A vacuum chamber's door seal is a 10 mm rubber cord in a groove round the chamber's mouth. When the door opens, the cord may stick to it and be pulled out. A keeper must hold it in.

- Mouth: 500 x 600, corner radius 6. Distances below run outward from its edge, depths from the sealing face.
- A land from 0 to 7.5, at depth 3.2, is free for the keeper. Beyond it lies the groove, out to 21 and 8 deep.
- The cord lies against the groove's outer wall, its centre at 16 and at depth 3. It stands 2 proud until the door squeezes it.
- The shut door must rest on the flange's steel, never on the keeper.
- Four slots across the land, 200 above and below mid-height on both sides, vent the groove and must stay open.
- CF4 and oxygen plasma reach it.
- The seal is changed from the front, with hand tools.
- 12 machines a year, one keeper in each.

The keeper only has to catch the cord's inner flank, so it is a flat frame, laser-cut from 3 mm sheet. 304 stands in the plasma without a coating.

The band is 11.7 wide all round. The cord's flank begins at 16 - 5 = 11, so the keeper pinches it by 0.7. A band that ended at 11 would only touch it. The corners are concentric with the mouth's, which keeps the pinch the same there.

At 3 thick on a land 3.2 deep, its top lies 0.2 below the sealing face, so the door meets the flange first. Its outer edge then spans depths 0.2 to 3.2. Left sharp, the lower corner would press 0.7 into the cord and cut it, and the cord would drag over the upper one when the door pulls at it. So both corners are rounded to 0.2, and the drawing must forbid any burr from the laser. The flat between them runs from 0.4 to 3, and so still reaches the cord's widest point at 3.

Fourteen countersunk M3 screws hold it, 4.5 from the mouth, because only the land has metal for threads. Their heads sink 1.9 into the sheet and stay clear of the door. None stands over a vent slot.

The model, in build123d:

```python
"""Seal keeper."""

from build123d import *

FRONT = Rot(90, 0, 0)
BOTH = (-1, 1)


def within(at, places):
    """The places as the piece that stands at `at` sees them."""
    return [at.inverse() * place for place in places]


CLEAR = {3: 3.4, 4: 4.5, 5: 5.5, 6: 6.6, 8: 9, 10: 11}
SUNK_HEAD = 2.24  # ISO 10642 head, in thread diameters
THICK = 3
CHAMBER_W, CHAMBER_D, CHAMBER_H = 500, 500, 600
AXIS_X, FACE_Y, AXIS_Z = 662, 15, 1290
AXIS_Y = FACE_Y + CHAMBER_D / 2
CENTRE = Pos(AXIS_X, AXIS_Y, AXIS_Z)
MOUTH = CENTRE * FRONT * Pos(0, 0, CHAMBER_D / 2)
MOUTH_R = 6
KEEPER_W, KEEPER_SINK, KEEPER_EDGE, KEEPER_R = 11.7, 0.2, 4.5, 0.2
KEEPER_SCREWS = [MOUTH * Pos(x, y, -KEEPER_SINK) for x, y in (
    *((s * (CHAMBER_W / 2 + KEEPER_EDGE), y) for s in BOTH for y in (-287, -115, 115, 287)), *((x, s * (CHAMBER_H / 2 + KEEPER_EDGE)) for s in BOTH for x in (-228, 0, 228)))]
CUT = Mode.SUBTRACT
HANGING = (Align.CENTER, Align.CENTER, Align.MAX)


def drill(places, d, depth):
    """Holes from each place down its own z axis."""
    with Locations(*places):
        Cylinder(d / 2, depth, align=HANGING, mode=CUT)


def countersink(places, thread, depth):
    drill(places, CLEAR[thread], depth)
    with Locations(*places):
        Cone(thread / 2, SUNK_HEAD * thread / 2, (SUNK_HEAD - 1) * thread / 2, align=HANGING, mode=CUT)


def round_mouth(offset):
    """Width, height and corner radius of a line that runs so far outside the opening."""
    return CHAMBER_W + 2 * offset, CHAMBER_H + 2 * offset, MOUTH_R + offset


with BuildPart() as keeper:
    with BuildSketch(Plane.XY.offset(-KEEPER_SINK)):
        RectangleRounded(*round_mouth(KEEPER_W))
        RectangleRounded(*round_mouth(0), mode=CUT)
    extrude(amount=-THICK)
    fillet([edge for face in keeper.faces().filter_by(Axis.Z) for edge in face.outer_wire().edges()], KEEPER_R)  # free of burr: it presses into the cord
    countersink(within(MOUTH, KEEPER_SCREWS), 3, THICK)

result = keeper.part
```
